- Closes one end of a vacuum airlock. It lands on a flat steel ring, 360 mm inside and 396 mm outside.
- Seal: a silicone O-ring, 372 mm bore and 5 mm cord, squeezed 15 to 25%. It must stay on the door when the door lifts.
- At the centre of the outer face a spindle pushes through a 28 mm pad. A 56 mm retainer is held there by four M5 screws on a 42 mm circle, which reach 7.5 mm into the door.
- Studs beside the door leave a radius of 206 mm free.
- Worst load: 0.1013 MPa over the seal's 377 mm mean diameter, 11.3 kN, pushing the door off its seat against the pad alone.
- The door swings up by hand on a pivot 222 mm from its centre. The hand acts 402 mm from the pivot and should need under 30 N.
- Pressure rise in the box: under 5 mbar an hour. 10 to 40 °C, 300 a year.

A light, stiff disc without leak paths is wanted. I mill it from 6061-T6 plate and anodise it. In steel it would weigh about 10 kg more, which adds up to 10.2 x 9.81 x 0.222 / 0.402 = 55 N at the hand.

At 396 mm it covers the seat ring and clears the studs by 8 mm. Pushed outward and held only at the pad, a 16 mm disc bends to about 6 x 0.29 x 11,300 / 16² = 77 MPa at the centre. At 8 mm it would be four times that, past the alloy's yield of about 275.

The O-ring lies in a dovetail 4 mm deep. The door lands metal to metal, so the squeeze is 1 mm in 5, or 20%, while nothing pushes the door outward. Under the worst load the rim bends 0.03 x 11,300 x 188.5² / 26,400,000 = 0.46 mm off the seat (the last figure is the disc's stiffness in N mm). That leaves 0.54 mm, or 11%, short of the 15% wanted. So I ask the spindle's designer to set the handle's tightening torque for 10 kN on the pad, applied before the box is pumped. The door then bears on the seat's inner edge, and its centre goes 0.05 x 10,000 x 180² / 26,400,000 = 0.61 mm inward. The squeezed O-ring pushes back with about 1 kN, which bends the rim 0.05 x 1,000 x 188.5² / 26,400,000 = 0.07 mm more. As the load on the pad rises from 10 to 12.3 kN, what holds the spindle may give 0.61 + 0.25 - 0.46 - 0.07 = 0.33 mm before the squeeze falls below 15%. I ask the designer of the bar that holds it to stay within that. The groove is 8.5 mm wide at the floor and 4.2 at its narrowest, less than the cord, so the ring stays in. A 10 mm hole lets the dovetail cutter in.

The four M5 threads are 9.5 mm deep and blind, with over 4 mm of metal below the drill point. A through hole would be a leak.

The model, in OpenSCAD:

```openscad
// Door.

$fn = 96;
eps = 0.01;

DOOR_D = 396;
DOOR_T = 16;
DOOR_EDGE = 1.5;
DOOR_SEAL = 372;  // O-rings of 50 Shore A, squeezed 20 %
CORD_D = 5;
GROOVE_DEEP = 4;
GROOVE_W = 8.5;  // at the floor of the dovetail, whose lips are broken
GROOVE_ANGLE = 60;
GROOVE_LIP = 0.5;
DROP_HOLE = 10;  // the dovetail cutter goes in by it
RETAINER_PCD = 42;
RETAINER_M = 5;
BLIND = 9.5;  // depth of the M5 threads, which must not break through the door
COARSE = 0.8;  // pitch of M5
TAP_DRILL = 4.2;  // for M5
DRILL_POINT = 140;
ROUND_FN = 360;  // facets of the door's large diameters

// Depth of the tap drill under a blind thread.
function drilled(deep) = deep + 1.6 * COARSE;

// A blind tapped hole from z = 0 downward, as a cutter.
module tapped(m, deep) {
    r = TAP_DRILL / 2;
    floor_z = -drilled(deep);
    rotate_extrude()
        polygon([
            [0, 1], [m / 2, 1], [m / 2, -deep], [r, -deep],
            [r, floor_z], [0, floor_z - r / tan(DRILL_POINT / 2)]
        ]);
}

GROOVE_MOUTH = GROOVE_W / 2 - GROOVE_DEEP / tan(GROOVE_ANGLE);  // half of it

// Section of a groove that opens at z = 0, from half width top to half width bottom.
module groove_section(top, bottom, deep) {
    polygon([
        [-top, -eps], [top, -eps], [top, 0],
        [bottom, deep], [-bottom, deep], [-top, 0]
    ]);
}

// A dovetail: its mouth is narrower than the cord, so the O-ring stays in.
module seal_groove(bore) {
    r = (bore + CORD_D) / 2;
    rotate_extrude($fn = ROUND_FN)
        translate([r, 0]) {
            groove_section(GROOVE_MOUTH, GROOVE_W / 2, GROOVE_DEEP);
            groove_section(GROOVE_MOUTH + GROOVE_LIP, GROOVE_MOUTH, GROOVE_LIP);
        }
    translate([r, 0, -eps])
        cylinder(d = DROP_HOLE, h = GROOVE_DEEP + eps);
}

module door() {
    difference() {
        rotate_extrude($fn = ROUND_FN)
            polygon([
                [0, 0], [DOOR_D / 2, 0], [DOOR_D / 2, DOOR_T - DOOR_EDGE],
                [DOOR_D / 2 - DOOR_EDGE, DOOR_T], [0, DOOR_T]
            ]);
        seal_groove(DOOR_SEAL);
        for (a = [45, 135, 225, 315])
            rotate([0, 0, a])
                translate([RETAINER_PCD / 2, 0, DOOR_T])
                    tapped(RETAINER_M, BLIND);
    }
}

door();
```
